Where a robot's cables leave the steel tube in its swivel axis, they bend over the rim and twist through ±160° at every swing. This part guards them there. The tube has a bore of 52 mm, chamfered 1.5 mm at the mouth, and is 60 mm outside; at its upper end a 63 mm hole turns around it. The cables are up to 24 mm thick, and connector modules of 15 × 34 mm have to pass. It must stay put without tools or glue, in a dry hall at 5 to 40 °C. Each tube has one at both ends, so 600 are needed a year.

Cable jackets rub here all day, so the material should be slippery and softer than steel: acetal. At 600 a year it is turned and parted from hollow bar, with no mould to pay for.

The body reaches 12 mm into the tube and measures 52.3 mm, which gives 0.3 mm of grip at 20 °C. A grip of 0.1 mm would be too little for the cold hall: from 20 down to 5 °C acetal shrinks about 0.08 mm more than the steel bore, and the 0.02 mm left would be less than the two diameters vary in turning, so the lower bush could drop out. Of the 0.3 mm, about 0.07 mm remains at 5 °C even if creep has taken half. A short taper on its end starts it in the bore. Its own bore is 49 mm, which leaves a wall of 1.65 mm and takes little from the cables' room.

A collar 58 mm across and 4 mm high covers the tube's rim. It stays inside the tube's outside diameter and so clears the turning hole by 2.5 mm. Its inner edge is rounded to 4 mm, the full height of the collar, so the cables bend over a curve and never touch the steel edge.

The part in CadQuery (millimetres):

```python
"""Tube bush."""

import cadquery as cq

TUBE_D = 60
TUBE_BORE = 52
BUSH_BORE, BUSH_L, BUSH_COLLAR, BUSH_GRIP = 49, 12, 4, 0.3  # a plastic bush guards the cables at each of the tube's mouths

r, R, collar, t = BUSH_BORE / 2, (TUBE_BORE + BUSH_GRIP) / 2, TUBE_D / 2 - 1, BUSH_COLLAR

bush = (
    cq.Workplane("XZ")
    .moveTo(R - 0.5, -BUSH_L)
    .lineTo(R, 1.5 - BUSH_L)
    .lineTo(R, 0)
    .lineTo(collar, 0)
    .lineTo(collar, t)
    .lineTo(r + t, t)
    .tangentArcPoint((r, 0), relative=False)
    .lineTo(r, 1 - BUSH_L)
    .lineTo(r + 0.5, -BUSH_L)
    .close()
    .revolve(360, (0, 0, 0), (0, 1, 0))
)

result = bush
```
